The cable end of an ionizing bar is to be marked by a coloured field on the housing's flat top, which is ABS. Measured from the housing end and from the front edge of that top, a groove begins 22.25 mm back and runs along the bar. The cable socket's window spans 6.75 to 23.25 mm from the end and 10.1 to 24.1 mm from the front edge, so it cuts into the groove. Operators wipe the surface and plug the cable in and out. 3,000 bars a year need it.

A stuck-on film marks the surface without another moulding. I choose PET, 0.2 mm thick, because it stands wiping, and a steel-rule die cuts it at little tooling cost.

The field is about 21 mm wide. It keeps 1 mm from the front edge and 0.3 mm from both groove and housing end, so no edge overhangs where a finger could lift it.

The window crosses the groove's edge, so the cut-out is a notch open at the back and not a closed hole. It clears the window by 0.2 mm on each side, and its inner corners have a 1.3 mm radius against tearing. The strip left between notch and housing end is 6.2 mm wide, enough to lie flat. The field runs 67.7 mm along the front, and its inner end is cut at 45° over the front 8.5 mm.

The part in build123d (millimetres):

```python
"""End overlay.

x runs back, with the front edge of the housing's flat top at x = 13.5; y runs along the bar from the housing's middle,
with the housing end at y = 275; the glued side is at z = 0.
"""

from build123d import *

SEAM = 13.5
HOUSING_L = 550
CHANNEL_X = 38
CHANNEL_W = 4.5
JACK_AT, WINDOW, WINDOW_R = (30.6, 260), (14, 16.5), 1.3  # round corners
FILM = 0.2

front, back, end = SEAM + 1, CHANNEL_X - CHANNEL_W / 2 - 0.3, HOUSING_L / 2 - 0.3
with BuildPart() as overlay:
    with BuildSketch():
        Polygon((front, 207), (23, 215.5), (back, 215.5), (back, end), (front, end), align=None)
        with Locations(JACK_AT):
            RectangleRounded(WINDOW[0] + 0.4, WINDOW[1] + 0.4, WINDOW_R, mode=Mode.SUBTRACT)
    extrude(amount=FILM)

result = overlay.part
```
